- Closes the front of a stepper motor, carries its front bearing and bolts it to a machine. Datum: mounting face and shaft axis.
- Machine: NEMA 34, pilot 73 × 1.5 mm; four M6 cap screws on a 69.6 mm square, fitted from behind.
- Stator: end face at 17.5 mm, bore 49 mm; outside 85.85 mm square, corners cut back to 29 mm from both centrelines. Air gap to the rotor only 0.1 mm.
- Bearing 40 × 12 mm, front face at 4.5 mm, inner ring 24.4 mm across; it locates the rotor.
- Shaft: 14 mm, 17 mm from 3.5 mm inward.
- Winding ends reach 10.5 mm forward of the stator, between 25.7 mm from the axis and an octagon 38.9 mm from axis to sides.
- Four M4 screws, heads 7 × 2.6 mm, seated at 5 mm; seen from the front at (39, −25) mm and every 90°.
- Loads: 270 N radial at the bearing, 60 N axial, 12 N m.
- 20,000 a year.

The bearing must be concentric with the stator's bore, and the rest is a shell round the winding. I die-cast it in A380, mill its outline, and turn the faces that locate. A spigot of 48.97 mm enters the stator's bore by 2 mm, and is cut in one chucking with the 40.02 mm bearing seat. The seat's shoulder is relieved to 34 mm, so it touches only the outer ring.

The winding room is cast 13.5 mm deep with 2° of draft, which leaves at least 4 mm of front wall. Behind the flange the outline follows the stator's cut-back corners, so cap screws reach the four ears. These are 10 mm thick with 6.5 mm holes. Pockets 5 mm deep sink the M4 heads 2.4 mm below the mounting face.

Blind cored holes, 13 mm deep, even the thick wall behind the ears. The shaft opening is 18.5 mm, which clears the 17 mm journal.

The part in FreeCAD (millimetres):

```python
"""Front bell. z = 0 is the stack's face, and z runs toward the mounting face."""

import math
import FreeCAD as App
import Part
from FreeCAD import Vector

FRAME = 85.85
FRONT_LENGTH = 17.5
RELIEF_AT = 29  # the corner reliefs, which clear the mounting bolts, begin here
RELIEF_EDGE_R = 3.5
RELIEF_ROOT_R = 6
EDGE_BREAK = 0.3
LEAD_IN = 0.5
HALF = FRAME / 2
FLANGE_T = 10
FLANGE_R = 3.5
MOUNT_PITCH = 69.6
MOUNT_D = 6.5
PILOT_D = 73
PILOT_H = 1.5
RECESS_D = 56
RECESS_DEPTH = 1.2
RECESS_SLOPE = 1  # width of the recess's sloping rim
OPENING_D = 18.5
TIE_AT = (39, 25)
TIE_CLEAR_D = 4.5
POCKET_W = 8.5
POCKET_DEPTH = 5
BORE_D = 49  # of the stator; the spigot is centred in it
SPIGOT_D = BORE_D - 0.03
SPIGOT_H = 2
SPIGOT_RUNOUT = 0.5
HUB_D = 50
ROOM_APOTHEM = 40.2
ROOM_DEPTH = 13.5
ROOM_CORNER_R = 4
ROOM_FILLET = 1.5
CAST_DRAFT = 2
CORE_DRAFT = 2.5
CORE_HOLE_D = 4.5  # blind holes that even the wall behind the flange's ears
CORE_HOLE_DEPTH = 13
SEAT_D = 40.02  # H7: the bearing's outer ring is bonded in, and locates the rotor
SEAT_RELIEF_D = 34  # keeps the shoulder off the inner ring and the shield
SEAT_RELIEF_DEPTH = 0.8
FRONT_BEARING_AT = 4.5
POLES = 8
POLE_PITCH = 360 / POLES
Z_AXIS = Vector(0, 0, 1)


def turned(point, degrees):
    """A point of the cross section, turned about the shaft; what follows x and y is kept."""
    x, y, *rest = point
    c, s = math.cos(math.radians(degrees)), math.sin(math.radians(degrees))
    return (x * c - y * s, x * s + y * c, *rest)


def four(point):
    return [turned(point, 90 * k) for k in range(4)]


def rounded_polygon(corners):
    """A closed wire through corners (x, y, radius)."""
    points = [Vector(x, y, 0) for x, y, r in corners]
    arcs = []
    for i, (x, y, r) in enumerate(corners):
        p = points[i]
        back = (points[i - 1] - p).normalize()
        ahead = (points[(i + 1) % len(points)] - p).normalize()
        half_angle = back.getAngle(ahead) / 2
        tangent = r / math.tan(half_angle)
        middle = (back + ahead).normalize() * (r / math.sin(half_angle) - r)
        arcs.append((p + back * tangent, p + middle, p + ahead * tangent))
    edges = []
    for i, arc in enumerate(arcs):
        edges.append(Part.Arc(*arc).toShape())
        edges.append(Part.LineSegment(arc[2], arcs[(i + 1) % len(arcs)][0]).toShape())
    return Part.Wire(edges)


def octagon(apothem, radius):
    corner = (apothem, apothem * math.tan(math.pi / POLES), radius)
    return [turned(corner, k * POLE_PITCH) for k in range(POLES)]


def body_corners():
    """The square with four corner reliefs that the stack and the bell share."""
    quarter = [(HALF, RELIEF_AT, RELIEF_EDGE_R), (RELIEF_AT, RELIEF_AT, RELIEF_ROOT_R), (RELIEF_AT, HALF, RELIEF_EDGE_R)]
    return [turned(corner, 90 * k) for k in range(4) for corner in quarter]


def bell_room():
    """The cast room for the end turns, from the stack's face along +z, round the bearing hub."""
    draft = ROOM_DEPTH * math.tan(math.radians(CAST_DRAFT))
    mouth = rounded_polygon(octagon(ROOM_APOTHEM, ROOM_CORNER_R))
    end = rounded_polygon(octagon(ROOM_APOTHEM - draft, ROOM_CORNER_R - draft)).translated(Vector(0, 0, ROOM_DEPTH))
    room = Part.makeLoft([mouth, end], True, True)
    room = room.cut(Part.makeCone(HUB_D / 2, HUB_D / 2 + draft, ROOM_DEPTH))
    return room.makeFillet(ROOM_FILLET, [e for e in room.Edges if e.BoundBox.ZMin > ROOM_DEPTH - 0.01])


def revolved(profile):
    """A solid of revolution about z through points (radius, z)."""
    points = [Vector(r, 0, z) for r, z in profile]
    return Part.Face(Part.makePolygon(points + points[:1])).revolve(Vector(0, 0, 0), Z_AXIS, 360)


def spigot():
    """The hub's turned end, which enters the stator's bore: z = 0 is the stack's face."""
    r = SPIGOT_D / 2
    return revolved([(0, SPIGOT_RUNOUT), (0, -SPIGOT_H), (r - LEAD_IN, -SPIGOT_H), (r, LEAD_IN - SPIGOT_H), (r, SPIGOT_RUNOUT)])


def seat_profile(floor, outside):
    """Bearing seat, relief and shaft opening as (radius, z), from the spigot's end to the bell's outside."""
    r, relief, opening, step = SEAT_D / 2, SEAT_RELIEF_D / 2, OPENING_D / 2, floor + SEAT_RELIEF_DEPTH
    return [(r + LEAD_IN, -SPIGOT_H), (r, LEAD_IN - SPIGOT_H), (r, floor), (relief, floor), (relief, step), (opening, step), (opening, outside)]


def pockets():
    """Pockets for the screw heads, open to the edge."""
    x, y, r = TIE_AT[0], -TIE_AT[1], POCKET_W / 2
    z = FRONT_LENGTH - POCKET_DEPTH
    arc = Part.Arc(Vector(x, y + r, z), Vector(x - r, y, z), Vector(x, y - r, z)).toShape()
    sides = Part.makePolygon([Vector(x, y - r, z), Vector(x + POCKET_W, y - r, z), Vector(x + POCKET_W, y + r, z), Vector(x, y + r, z)])
    pocket = Part.Face(Part.Wire([arc] + sides.Edges)).extrude(Vector(0, 0, POCKET_DEPTH))
    return [pocket.rotated(Vector(0, 0, 0), Z_AXIS, 90 * k) for k in range(4)]


def ear_cores():
    """The die's pins for the blind holes, from before the stack's face; each mirrors a tie screw's place."""
    r, taper = CORE_HOLE_D / 2, math.tan(math.radians(CORE_DRAFT))
    return [Part.makeCone(r + taper, r - CORE_HOLE_DEPTH * taper, CORE_HOLE_DEPTH + 1, Vector(x, y, -1)) for x, y in four(TIE_AT)]


top = FRONT_LENGTH + PILOT_H
flange_at = FRONT_LENGTH - FLANGE_T
pilot = revolved([(OPENING_D / 2, FRONT_LENGTH), (PILOT_D / 2, FRONT_LENGTH), (PILOT_D / 2, top - EDGE_BREAK), (PILOT_D / 2 - EDGE_BREAK, top),
                  (RECESS_D / 2, top), (RECESS_D / 2 - RECESS_SLOPE, top - RECESS_DEPTH), (OPENING_D / 2 + EDGE_BREAK, top - RECESS_DEPTH)])  # the opening's edge is broken
bore = revolved([(0, -SPIGOT_H), *seat_profile(FRONT_LENGTH - FRONT_BEARING_AT, FRONT_LENGTH), (0, FRONT_LENGTH)])

# outline and flange
body = Part.Face(rounded_polygon(body_corners())).extrude(Vector(0, 0, flange_at))
flange = Part.Face(rounded_polygon(four((HALF, HALF, FLANGE_R)))).extrude(Vector(0, 0, FLANGE_T))
part = body.fuse(flange.translated(Vector(0, 0, flange_at))).removeSplitter()
part = part.cut(pockets())
part = part.makeChamfer(EDGE_BREAK, [e for e in part.Edges if e.BoundBox.ZMin > FRONT_LENGTH - 0.01])

# room, spigot, bearing seat and pilot
part = part.cut(bell_room())
part = part.cut(Part.makeCylinder(HUB_D / 2 + 1, SPIGOT_RUNOUT))
part = part.fuse(spigot()).removeSplitter()
part = part.cut(bore)
part = part.fuse(pilot).removeSplitter()

# mounting holes, tie screw holes and blind holes
holes = ear_cores()
for x, y in four((MOUNT_PITCH / 2, MOUNT_PITCH / 2)):
    holes.append(Part.makeCylinder(MOUNT_D / 2, FLANGE_T, Vector(x, y, flange_at)))
    holes.append(Part.makeCone(MOUNT_D / 2, MOUNT_D / 2 + EDGE_BREAK, EDGE_BREAK, Vector(x, y, FRONT_LENGTH - EDGE_BREAK)))
for x, y in four((TIE_AT[0], -TIE_AT[1])):
    holes.append(Part.makeCylinder(TIE_CLEAR_D / 2, FRONT_LENGTH, Vector(x, y, 0)))

result = part.cut(holes).removeSplitter()
Part.show(result)
```
